- Upper cover of a palm-sized indoor quadcopter; it also seats the four motors. Datum: the circuit board's top face, at its centre; +y is the rear.
- Motors at (±16, ±16): 6.0 mm cans from below, front faces 3.4 mm up, each pulling up with 0.05 N. A 2.7 mm propeller hub turns above each, from 4.2 mm up.
- Board: 1.0 mm thick, with 2.7 mm holes 15.6 mm out on the diagonals. Tapping screws, 1.2 mm, come from below to 1.6 mm up and must clamp the board.
- Lower shell: a loop outside each motor, inner face 4.85 mm from the axis, bar 0.8 mm up.
- Guard: sprung rings, 1.9 mm high, sit 2.6 mm up on 7.6 mm rounds. Their teeth, 0.9 mm wide and 0.35 mm proud, lie in the lowest 0.95 mm and point inward at ±122° from the outward diagonal.
- Charging socket: 4.25 wide, 3.4 high, mouth at y = 10.
- Blades sweep down to 6.2 mm.
- Falls from 1.5 m; 200,000 a year.

The cover must locate four motors and take three kinds of fastening, so I mould it in one piece. ABS is tough and takes tapping screws. The walls are about 0.9 mm, and 0.75 mm at the top of the motor seats.

- **Motor seats:** the bore is 6.1 mm, with three crush ribs at 5.95 mm that grip the can. It ends in a lip 3.4 mm up that takes the thrust. The 4.2 mm hole in the lip clears the turning hub.
- **Spigots:** 2.4 mm across and 0.8 mm long. They locate the board but end 0.2 mm short of its underside, so the screws clamp it.
- **Lugs:** each reaches 5.15 mm from the motor's axis, so the loop springs over 0.3 mm and drops in.
- **Guard windows:** 1.2 mm wide at their tops. They run up from the open underside with tapered sides, so the mould needs no slides.
- **Height:** the crown stops at 5.0 mm, 1.2 mm below the blades. The rear is notched for the socket, and the other three sides have vents.

CAD program (FreeCAD, mm):

```python
"""Canopy."""

import math
import FreeCAD as App
import Part
from FreeCAD import Vector

HALF = 16  # motor axes from the centre, in x and in y
ARM = HALF * math.sqrt(2)
DIAGONALS = (-45, 225, 135, 45)  # front left, front right, rear right, rear left
BOARD_Z, BOARD_T = 16, 1.0
DECK_Z = BOARD_Z + BOARD_T
WAIST, SIDE_R = 10.7, 17.5  # the board's hollow sides: nearest to the centre, radius
POD_R = 4.7
NECK_R, NECK_AT = 2.5, (-5.05, 5.15)  # the blend between pod and arm: radius, centre from the motor's axis
WALL = 0.9  # the thinnest that ABS fills over a whole shell
DRAFT, SHUT_OFF = 1, 5  # on plastic, and where steel shuts on steel
MOTOR_Z = 20.4  # front face of the can
SCREW_AT = 15.6  # along the diagonal
PILOT_D, PILOT_H = 0.95, 2.2
SPIGOT_D = 2.4
BOSS_D = 3.2
SPIGOT_H = BOARD_T - 0.2  # short of the board's underside, so that the screws clamp the board
SHOULDER_H, COLLAR_H, COLLAR_R = 2.6, 4.7, 3.8
COLLAR_HOLE_D, COLLAR_ROOT_R, COLLAR_BLEND_R = 4.2, 0.25, 0.8
CATCH_ANGLE, CATCH_W, CATCH_H = 122, 1.2, 0.95  # two windows in the collar, under the guard's ring
SEAT_D, GRIP_D, CRUSH_R = 6.1, 5.95, 0.2  # three crush ribs in the seat grip the can by 0.05
LUG_R, LUG_H, LUG_NOSE_R, LUG_SLOPE = 5.15, 0.6, 2.2, 15  # its top slopes to the nose, over which the loop's bar drops in
ARM_TOP = 3.1
FLANK = [(0, (10.6, 2.9, 2.35)), (1.6, (9.3, 2.4, 2.05)), (ARM_TOP, (7.4, 1.65, 1.5))]  # height: waist, half widths at the screw and at the pod
CROWN = [(0, 5.0), (5, 4.85), (9, 4.35), (11, 3.85), (13, 3.1)]  # radius, height
CHEEK = [(0, 10.7, 4.5), (2.4, 10.1, 4.3), (5.2, 8.4, 3.8)]  # height, distance from the centre, half width
TONGUE_ROOT, TONGUE_TIP = (10.2, 1.7), (12.5, 0.9)  # along the diagonal, half width
RECESS_AT, RECESS_L, RECESS_W, RECESS_DEPTH = 15.8, 3.8, 2.0, 0.3
VENT_W, VENT_IN, VENT_SILL = 3.0, 8.7, 2.0
DIMPLE_D, DIMPLE_DEPTH = 1.2, 0.15
BROW_R = 0.45
FACET_FROM, FACET_SLOPE = (4.6, 4.9), 8.5  # the flat that falls toward the socket: y and height, degrees
LOOP_R = 4.85
SOCKET_Y = 10
SOCKET_W = 4.25
SOCKET_L = 5.5
SOCKET_H = 3.4
SOCKET_PIN_Y = SOCKET_Y - 4.45
ORIGIN, Z_AXIS = Vector(0, 0, 0), Vector(0, 0, 1)


def polar(r, angle):
    return r * math.cos(math.radians(angle)), r * math.sin(math.radians(angle))


def turned(point, angle):
    """A point turned about z."""
    c, s = polar(1, angle)
    return point[0] * c - point[1] * s, point[0] * s + point[1] * c


def lean(height, angle=DRAFT):
    """How far a drafted face moves over a height."""
    return height * math.tan(math.radians(angle))


def placed(shape, r, angles):
    """Copies at a distance from the centre, each with its x pointing outward."""
    return [shape.translated(Vector(r, 0, 0)).rotated(ORIGIN, Z_AXIS, a) for a in angles]


def outline(points, radii=None):
    """A closed wire through the points; radii rounds corners, by their number."""
    radii = radii or {}
    corners = []
    for i, p in enumerate(points):
        u = (points[i - 1] - p).normalize()
        v = (points[(i + 1) % len(points)] - p).normalize()
        r = radii.get(i, 0)
        if r:
            half = u.getAngle(v) / 2
            cut = r / math.tan(half)
            middle = p + (u + v).normalize() * (r / math.sin(half) - r)
            corners.append((p + u * cut, middle, p + v * cut))
        else:
            corners.append((p,))
    edges = []
    for i, corner in enumerate(corners):
        if len(corner) == 3:
            edges.append(Part.Arc(*corner).toShape())
        edges.append(Part.LineSegment(corner[-1], corners[(i + 1) % len(corners)][0]).toShape())
    return Part.Wire(edges)


def revolved(wire, start=0, arc=360):
    """A profile in the XZ plane, revolved about z from a start angle."""
    return Part.Face(wire).revolve(ORIGIN, Z_AXIS, arc).rotated(ORIGIN, Z_AXIS, start)


def lathe(points, start=0, radii=None):
    """A solid of revolution from its radii and heights."""
    return revolved(outline([Vector(r, 0, z) for r, z in points], radii), start)


def tapered_slot(length, width, radius, height, taper):
    """A rectangle with rounded corners, extruded with a draft."""
    wires = []
    for z in (0, height):
        inset = lean(abs(z), taper)
        x, y = length / 2 - inset, width / 2 - inset
        points = [Vector(-x, -y, z), Vector(x, -y, z), Vector(x, y, z), Vector(-x, y, z)]
        wires.append(outline(points, dict.fromkeys(range(4), radius - inset)))
    return Part.makeLoft(wires, True, True)


def smooth_loft(wires):
    return Part.makeLoft(wires, True, False, False, 8)


def crush_ribs(entry, end, angle=0):
    """Three ribs round a motor can, each with a lead-in at the height where the can enters."""
    lead = math.copysign(0.6, end - entry)
    rib = lathe([(0, entry), (0.05, entry), (CRUSH_R, entry + lead), (CRUSH_R, end), (0, end)])
    return placed(rib, GRIP_D / 2 + CRUSH_R, (angle, angle + 120, angle + 240))


def neck(height, inset):
    """The blends between a pod and its arm, which fade away from the board's face."""
    piece = Part.makeBox(2, 6.4, height, Vector(NECK_AT[0] - 0.3, -3.2, 0))
    for side in (-1, 1):
        piece = piece.cut(Part.makeCone(NECK_R + inset, NECK_R + inset + 0.85, height, Vector(NECK_AT[0], side * NECK_AT[1], 0)))
    return piece


def flanks(z, widths, inset=0):
    """The canopy's four arms at one height."""
    waist, at_screw, at_pod = (w - inset for w in widths)
    half = [turned((ARM - 1.5, at_pod), 45), turned((SCREW_AT, at_screw), 45)]
    side = [*half, (0, waist), *((-x, y) for x, y in half[::-1])]
    edges = []
    for a in range(0, 360, 90):
        points = [Vector(*turned(p, a), z) for p in side]
        curve = Part.BSplineCurve()
        curve.interpolate(points)
        edges.append(curve.toShape())
        edges.append(Part.LineSegment(points[-1], Vector(*turned(side[0], a + 90), z)).toShape())
    return Part.Wire(edges)


def shield(z, far, half, inset=0):
    """The crown's outline at one height: four cheeks, and a tongue over each arm."""
    grow = 0.1 * (ARM_TOP - z) - inset
    corner = (half - inset, far - inset + (half - inset) ** 2 / (2 * SIDE_R) * (1 - z / 8))
    root = turned((TONGUE_ROOT[0] + grow, TONGUE_ROOT[1] + grow), 45)
    tip = turned((TONGUE_TIP[0] + grow, max(TONGUE_TIP[1] + grow, 0.5)), 45)
    armpit = (corner[0] + 0.5, root[1] - 0.2)
    cheek = [(-corner[0], corner[1]), (0, far - inset), corner]
    chain = [corner, armpit, root, tip]
    chain += [(y, x) for x, y in chain[::-1]]
    edges = []
    for a in range(0, -360, -90):
        edges.append(Part.Arc(*(Vector(*turned(p, a), z) for p in cheek)).toShape())
        edges += Part.makePolygon([Vector(*turned(p, a), z) for p in chain]).Edges
    return Part.Wire(edges)


def dome(drop=0):
    points = [Vector(r, 0, z - drop) for r, z in CROWN] + [Vector(15, 0, 2.1 - drop)]
    top = Part.BSplineCurve()
    top.interpolate(Points=points, InitialTangent=Vector(1, 0, 0), FinalTangent=Vector(1, 0, -0.55))
    rest = Part.makePolygon([points[-1], Vector(15, 0, -2), Vector(0, 0, -2), points[0]])
    return revolved(Part.Wire([top.toShape(), *rest.Edges]), 20)


def facet(drop=0):
    """All that lies above the crown's rear flat."""
    piece = Part.makeBox(2 * WAIST, 2 * WAIST, 2, Vector(-WAIST, -WAIST, 0))
    piece = piece.rotated(ORIGIN, Vector(1, 0, 0), -FACET_SLOPE)
    return piece.translated(Vector(0, FACET_FROM[0], FACET_FROM[1] - drop))


def canopy_skin():
    skin = smooth_loft([shield(*row) for row in CHEEK]).common(dome()).Solids[0]
    # the crown's rim
    brow = [e for e in skin.Edges if e.BoundBox.ZMin > 2 and math.hypot(e.CenterOfMass.x, e.CenterOfMass.y) > 8]
    skin = skin.makeFillet(BROW_R, brow)
    skin = skin.cut(facet())
    skin = skin.fuse(smooth_loft([flanks(*row) for row in FLANK])).removeSplitter()
    for piece in (collar(), lug(), neck(SHOULDER_H - 0.2, 0.08)):
        skin = skin.fuse(placed(piece, ARM, DIAGONALS)).removeSplitter()
    return skin


def collar():
    """A pod of the canopy, with the blend that rises to it from the arm's top."""
    piece = lathe([(0, 0), (POD_R, 0), (POD_R - lean(SHOULDER_H), SHOULDER_H), (COLLAR_R, SHOULDER_H),
                   (COLLAR_R - lean(COLLAR_H - SHOULDER_H), COLLAR_H), (0, COLLAR_H)], 90, {3: COLLAR_ROOT_R, 4: 0.45})
    x, z = COLLAR_R - 0.1 + COLLAR_BLEND_R, ARM_TOP - 0.05 + COLLAR_BLEND_R
    side = COLLAR_BLEND_R + 0.2
    low, high = Vector(x, 0, z - COLLAR_BLEND_R), Vector(x - COLLAR_BLEND_R, 0, z)
    dx, dz = polar(COLLAR_BLEND_R, 45)
    hollow = Part.Arc(low, Vector(x - dx, 0, z - dz), high).toShape()
    rest = Part.makePolygon([high, Vector(x - side, 0, z), Vector(x - side, 0, z - side), Vector(x, 0, z - side), low])
    blend = revolved(Part.Wire([hollow, *rest.Edges]), 162, 36)
    return piece.fuse(blend).removeSplitter()


def lug():
    """The catch at a pod's tip, for the lower shell's loop."""
    piece = lathe([(0, 0), (LOOP_R + 1, 0), (LOOP_R + 1, LUG_H - lean(1, LUG_SLOPE)), (0, LUG_H + lean(LOOP_R, LUG_SLOPE))], 90)
    centre = Vector(LUG_R - LUG_NOSE_R, 0, 0)
    nose = Part.makeCylinder(LUG_NOSE_R, SHOULDER_H, centre).rotated(centre, Z_AXIS, 180)  # its seam lies inside the pod
    return piece.common(nose)


def catch_groove():
    """A groove in the collar's bore that breaks out above the shoulder as a window; the steel in it shuts off on tapered faces."""
    top, reach = SHOULDER_H + CATCH_H, COLLAR_R + 0.01
    sill = reach + lean(CATCH_H, SHUT_OFF)
    piece = lathe([(0, 0), (sill + lean(SHOULDER_H, DRAFT / 2), 0), (sill, SHOULDER_H), (reach, top), (0, top)], 180)
    x = SEAT_D / 2 - 0.5
    half = CATCH_W / 2
    foot = half + lean(top, SHUT_OFF)
    side = outline([Vector(x, -foot, 0), Vector(x, foot, 0), Vector(x, half, top), Vector(x, -half, top)], {2: 0.15, 3: 0.15})
    return piece.common(Part.Face(side).extrude(Vector(POD_R, 0, 0)))


def motor_seat():
    """The collar's bore, with its lead-in, its ribs, and the two grooves for the guard's teeth."""
    lip = MOTOR_Z - DECK_Z
    piece = lathe([(0, 0), (SEAT_D / 2 + 0.25, 0), (SEAT_D / 2 + 0.04, 0.35), (SEAT_D / 2, lip), (COLLAR_HOLE_D / 2, lip),
                   (COLLAR_HOLE_D / 2 - 0.05, COLLAR_H), (0, COLLAR_H)])
    piece = piece.cut(crush_ribs(0.9, lip, 60))
    groove = catch_groove()
    for side in (-1, 1):
        piece = piece.fuse(groove.rotated(ORIGIN, Z_AXIS, side * CATCH_ANGLE)).removeSplitter()
    return piece


def canopy_room():
    """All that is hollow under the canopy."""
    crown = smooth_loft([shield(*row, WALL) for row in CHEEK])
    crown = crown.common(dome(WALL)).cut(facet(WALL))
    room = Part.makeLoft([flanks(0, FLANK[0][1], WALL + 0.1), flanks(ARM_TOP - WALL - 0.1, FLANK[1][1], WALL + 0.3)], True, True)
    room = room.cut(placed(Part.makeCylinder(SEAT_D / 2 + WALL + 0.1, ARM_TOP), ARM, DIAGONALS))
    boss = Part.makeBox(BOSS_D - 0.6, 7, ARM_TOP, Vector(-(BOSS_D - 0.6) / 2, -3.5, 0))
    room = room.cut(placed(boss, SCREW_AT, DIAGONALS))
    room = room.fuse(crown).removeSplitter()
    return room.fuse(placed(motor_seat(), ARM, DIAGONALS)).removeSplitter()


def vents():
    """Round-topped openings in the front and side cheeks."""
    vent = tapered_slot(4, VENT_W, 1.0, 4, -3).translated(Vector(0, 0, VENT_SILL))
    return placed(vent, VENT_IN + 2, (180, 270, 0))


def socket_notch():
    half, height = (SOCKET_W + 0.6) / 2, SOCKET_H + 0.2
    top = half - lean(height, 1)
    y = SOCKET_PIN_Y
    profile = outline([Vector(-half, y, 0), Vector(half, y, 0), Vector(top, y, height), Vector(-top, y, height)])
    return Part.Face(profile).extrude(Vector(0, SOCKET_L + 1, 0))


def spigots():
    piece = Part.makeCone(SPIGOT_D / 2, SPIGOT_D / 2 - lean(SPIGOT_H), SPIGOT_H, ORIGIN, Vector(0, 0, -1))
    piece = piece.makeChamfer(0.15, [e for e in piece.Edges if e.BoundBox.ZMax < -SPIGOT_H + 0.01])
    return placed(piece, SCREW_AT, DIAGONALS)


def pilots():
    return placed(Part.makeCylinder(PILOT_D / 2, SPIGOT_H + PILOT_H, Vector(0, 0, -SPIGOT_H)), SCREW_AT, DIAGONALS)


def canopy_outside():
    outside = canopy_skin().cut(vents())
    recess = tapered_slot(RECESS_L, RECESS_W, 0.5, -RECESS_DEPTH, 10).translated(Vector(0, 0, ARM_TOP))
    outside = outside.cut(placed(recess, RECESS_AT, DIAGONALS))
    dimple = Part.makeCone(DIMPLE_D / 2 - 0.2, DIMPLE_D / 2 + 0.2, 2 * DIMPLE_DEPTH, Vector(0, 0, CROWN[0][1] - DIMPLE_DEPTH))
    return outside.cut(dimple)


canopy = canopy_outside()
canopy = canopy.cut(canopy_room())
canopy = canopy.cut(socket_notch())
canopy = canopy.fuse(spigots()).removeSplitter()
canopy = canopy.cut(pilots())

result = canopy
Part.show(result)
```
